- Job: closes the left side of a benchtop oven's cabinet and the outer strip of its roof, and lets cooling air in.
- Datum: lower front corner of the cabinet's left face; x into the cabinet, y to the rear, z up. The cabinet is 635 high.
- Front frame and base pan: flanges 15 wide, their outer faces at x 1. The frame's face is 1.2 thick, from y 0. Its top flange lies under the roof, and has a notch 6 wide, centred on x 78, through which the roof's seam passes.
- Roof panel: starts at x 78 with a lip turned down 16.5. A header behind carries the end of this seam, with its ledge 16.5 below the roof and its front face at y 421.5.
- Removable rear covers lie against y 424. Their 4.2 tapping screws stand at x 7, z 30, 130, 170, 370 and 570.
- Air inlet: at least 6,000 mm² between z 20 and 110; a 10 mm rod must not enter.
- Indoors, below 55 °C, wiped with alcohol.
- 2,000 a year.

This is a large, lightly loaded skin, so I fold it from 1 mm DC01, laser-cut, and powder-coat it after welding. One sheet forms the side and the first 78 mm of roof. That puts a bend of 3 mm inner radius on the visible edge and moves the joint inward. There a 16.5 lip turns down against the roof panel's lip and stiffens both. The lip stops at y 421.5, with its lower corner snipped, so that it rests on the header without fouling the header's bend.

At the rear a 12 mm flange takes the covers, with 3.2 pilot holes for the tapping screws. It stops short of the roof, where a relief keeps the two bends apart.

Air enters through 28 upright slots of 5 x 50 at 11.8 pitch, centred at z 65. They open about 6,900 mm², keep the rod out, and leave 6.8 mm of metal between them.

CAD program (CadQuery, mm):

```python
"""Left side."""

import cadquery as cq

SHEET = 1
PAN = 1.2
STRAP = 1.5
PILOT = 3.2  # for tapping screws of 4.2
WIDTH, DEPTH, HEIGHT, FOOT_H = 480, 425, 635, 30
SIDE = WIDTH / 2
REAR = DEPTH - SHEET
SEAM_X, EDGE_R, FLANGE, REAR_FLANGE, SILL = 162, 3, 15, 12, 12
SLOT_COUNT, SLOT_PITCH, SLOT_W, SLOT_H, SLOT_Y, SLOT_Z = 28, 11.8, 5, 50, 221, 95
HEADER_H = 18  # from the roof's face to the header's underside
SEAM_H, SEAM_END = HEADER_H - STRAP, REAR - SHEET - STRAP  # the top's seams rest on its lip
REAR_SCREW_X = SIDE - 7
COVER_SCREWS = [(REAR_SCREW_X, z) for z in (200, 400, 600)]
APRON_SCREWS = [(REAR_SCREW_X, z) for z in (60, 160)]


def seam_snip(top, x):
    """The corner of a seam that would foul the header's bend."""
    z = top - SEAM_H
    return (
        cq.Workplane("YZ", origin=(x, 0, 0))
        .polyline([(SEAM_END - 2, z), (SEAM_END, z), (SEAM_END, z + 2)])
        .close()
        .extrude(SHEET)
    )


def side_panel():
    """Origin: the lower front corner of the outer face. It wraps over the top as far as the seam."""
    seam, low, high = SIDE - SEAM_X, SILL + 2, HEIGHT - 7
    edge_r, seam_r, flange_r = EDGE_R + SHEET, 1.5 * SHEET, 2 * SHEET  # outer radii of the bends

    panel = (
        cq.Workplane("XZ", origin=(0, REAR, 0))
        .moveTo(0, 0)
        .lineTo(0, HEIGHT - edge_r)
        .tangentArcPoint((edge_r, HEIGHT), relative=False)
        .lineTo(seam - seam_r, HEIGHT)
        .tangentArcPoint((seam, HEIGHT - seam_r), relative=False)
        .lineTo(seam, HEIGHT - SEAM_H)
        .lineTo(seam - SHEET, HEIGHT - SEAM_H)
        .lineTo(seam - SHEET, HEIGHT - seam_r)
        .tangentArcPoint((seam - seam_r, HEIGHT - SHEET), relative=False)
        .lineTo(edge_r, HEIGHT - SHEET)
        .tangentArcPoint((SHEET, HEIGHT - edge_r), relative=False)
        .lineTo(SHEET, 0)
        .close()
        .extrude(REAR - PAN)
    )

    rear_edge = (
        cq.Workplane("YZ")
        .center(REAR, (low + high) / 2)
        .rect(4 * SHEET, high - low + 2 * SHEET)
        .extrude(SHEET)
    )
    # corner relief
    relief = (
        cq.Workplane("XY", origin=(0, REAR, high))
        .rect(2 * (EDGE_R + 2 * SHEET), 4 * SHEET)
        .extrude(HEIGHT - high)
    )
    # the seam ends on the header
    seam_end = (
        cq.Workplane("XY", origin=(seam, REAR, HEIGHT - SEAM_H))
        .rect(4 * SHEET, 2 * (REAR - SEAM_END))
        .extrude(SEAM_H)
    )
    panel = panel.cut(rear_edge).cut(relief).cut(seam_end).cut(seam_snip(HEIGHT, seam - SHEET))

    # rear flange
    flange = (
        cq.Workplane("XY", origin=(0, 0, low))
        .moveTo(0, REAR - FLANGE)
        .lineTo(0, REAR - flange_r)
        .tangentArcPoint((flange_r, REAR), relative=False)
        .lineTo(REAR_FLANGE, REAR)
        .lineTo(REAR_FLANGE, REAR - SHEET)
        .lineTo(flange_r, REAR - SHEET)
        .tangentArcPoint((SHEET, REAR - flange_r), relative=False)
        .lineTo(SHEET, REAR - FLANGE)
        .close()
        .extrude(high - low)
    )
    panel = panel.union(flange)

    pilots = (
        cq.Workplane("XZ", origin=(0, REAR, 0))
        .pushPoints([(SIDE - x, z - FOOT_H) for x, z in COVER_SCREWS + APRON_SCREWS])
        .circle(PILOT / 2)
        .extrude(SHEET)
    )
    slots = (
        cq.Workplane("YZ", origin=(0, SLOT_Y, SLOT_Z - FOOT_H))
        .rarray(SLOT_PITCH, 1, SLOT_COUNT, 1)
        .rect(SLOT_W, SLOT_H)
        .extrude(SHEET)
        .edges("|X")
        .fillet(2)
    )
    return panel.cut(pilots).cut(slots)


result = side_panel()
```
